This arm carries one rear motor of a camera quadcopter and is the piece renters will break, so it must come out on its own. We need 4,000 a year.

Take the motor axis as datum. The motor bolts down with four M3 on a 19 mm circle, at 45° to the arm's axis, and its shaft screw must be reachable from below. The arm runs inboard and forward, at 52° to the craft's crosswise direction. Two plates clamp it from 127 mm inward, with M3 screws at 134 and 170 mm; the front arms, 6 mm thick, lie between the same plates. The opposite arm meets it at the centre line, 120 mm across from the motor. The front arms begin 154 mm forward. A lead cover has two 1.6 mm pegs, 24 mm inboard and 4.8 mm either side. A landing foot stands under the tip, 25.5 mm from the axis, 38° off the arm's outboard direction, toward the tail.

Thrust is 25 N upward. Outdoor use.

A flat strip held by two screws can be routed from sheet and slid out alone, so the arm is 6 mm phenolic laminate.

The moment grows toward the root, and the width follows it: 13.6 mm near the motor, 15.6 at 95 mm, 18 at the clamp. At the near screw hole, 25 x 134 = 3,350 N mm on (18 - 3.3) x 6²/6 = 88 mm³ is 38 MPa at most. The bend is the weak point: about 7 mm at full thrust, with a modulus near 9 GPa.

Between the root screws, where the moment falls off, a slot 6 mm wide and 17 long takes out weight. The root is mitred 0.1 mm short of the centre line, so the two arms don't fight, and is cut across 140 mm forward of the motor. The tip spreads into a horn over the landing foot and has three windows. An 8 mm hole gives access to the shaft screw. The peg holes are 1.8 mm.

The part in FreeCAD (millimetres):

```python
"""Rear arm."""

import math
import FreeCAD as App
import Part
from FreeCAD import Vector

ARM_T = 6
M3_CLEAR = 3.3
REAR_MOTOR, REAR_ANGLE = (120, 101), 52
ARM_TIP = [(-13, -13), (-2, -19), (12, -22.5), (21.5, -6), (30, 13.5), (24.5, 21), (9, 17), (-2, 19), (-13, 13)]
ARM_WINDOWS = [[(7, -1.5), (15.5, -7), (17.5, 0), (15.5, 7), (7, 1.5)], [(-1.5, 7), (1.5, 7), (6, 14.5), (0, 15.5), (-6, 14.5)],
               [(-1.5, -7), (1.5, -7), (6.5, -15.5), (0, -16), (-6, -14.5)]]
REAR_SHANK = [(21, 8.8), (31, 6.8), (95, 7.8), (122, 9), (200, 9)]
REAR_BOLTS = (134, 170)
ROOT_SLOT_W, ROOT_SLOT_ENDS = 6, (0.35, 0.82)  # lightens each root where the bending has fallen off, as shares of the way from screw to screw
ROOT_GAP, REAR_ROOT_Y = 0.1, -39  # how far the root stops short of the centre line, and the y at which it is cut across, in the craft's coordinates (nose to -y)
MOTOR_PCD, SHAFT_ROOM_D = 19, 8  # motor face: four M3 on a 19 mm circle
ARM_PEG = 24
PEG_ACROSS = 4.8
PEG_HOLE = 1.8
REAR_ARM = App.Placement(Vector(*REAR_MOTOR, 0), App.Rotation(Vector(0, 0, 1), REAR_ANGLE))


def polar(radius, angle):
    return radius * math.cos(math.radians(angle)), radius * math.sin(math.radians(angle))


def outline(points, radius):
    """A polygon with rounded corners; a point's third number is its own radius."""
    corners = [Vector(p[0], p[1], 0) for p in points]
    arcs = []
    for i, corner in enumerate(corners):
        size = points[i][2] if len(points[i]) > 2 else radius
        back = (corners[i - 1] - corner).normalize()
        ahead = (corners[(i + 1) % len(corners)] - corner).normalize()
        half = back.getAngle(ahead) / 2
        reach = size / math.tan(half)
        middle = corner + (back + ahead).normalize() * (size / math.sin(half) - size)
        arcs.append((corner + back * reach, middle, corner + ahead * reach))
    edges = []
    for i, arc in enumerate(arcs):
        edges.append(Part.Arc(*arc).toShape())
        edges.append(Part.LineSegment(arc[2], arcs[(i + 1) % len(arcs)][0]).toShape())
    return Part.Face(Part.Wire(edges))


def slot(x, length, width):
    """A slot along x, centred on (x, 0), with its length taken over the round ends."""
    r = width / 2
    left, right = x - length / 2 + r, x + length / 2 - r
    return Part.Face(Part.Wire([
        Part.LineSegment(Vector(left, -r, 0), Vector(right, -r, 0)).toShape(),
        Part.Arc(Vector(right, -r, 0), Vector(right + r, 0, 0), Vector(right, r, 0)).toShape(),
        Part.LineSegment(Vector(right, r, 0), Vector(left, r, 0)).toShape(),
        Part.Arc(Vector(left, r, 0), Vector(left - r, 0, 0), Vector(left, -r, 0)).toShape(),
    ]))


def hole(x, y, diameter):
    return Part.makeCylinder(diameter / 2, ARM_T, Vector(x, y, 0))


MOTOR_HOLES = [polar(MOTOR_PCD / 2, 45 + 90 * k) for k in range(4)]


def arm_edge(shank):
    return [*[(-d, -half, 6) for d, half in reversed(shank)], *ARM_TIP, *[(-d, half, 6) for d, half in shank]]


shank = REAR_SHANK
bolts = REAR_BOLTS
up = Vector(0, 0, ARM_T)
room = Part.makeBox(200, 200, ARM_T, Vector(ROOT_GAP, REAR_ROOT_Y, 0)).transformed(REAR_ARM.inverse().toMatrix())

blank = outline(arm_edge(shank), 3).extrude(up)
blank = blank.common(room)  # mitres the root

cuts = [outline(window, 1.3).extrude(up) for window in ARM_WINDOWS]
near, far = (bolts[0] + share * (bolts[1] - bolts[0]) for share in ROOT_SLOT_ENDS)
cuts.append(slot(-(near + far) / 2, far - near, ROOT_SLOT_W).extrude(up))
cuts += [hole(x, y, M3_CLEAR) for x, y in [*MOTOR_HOLES, *[(-d, 0) for d in bolts]]]
cuts += [hole(-ARM_PEG, y, PEG_HOLE) for y in (PEG_ACROSS, -PEG_ACROSS)]
cuts.append(hole(0, 0, SHAFT_ROOM_D))

result = blank.cut(cuts)
Part.show(result)
```
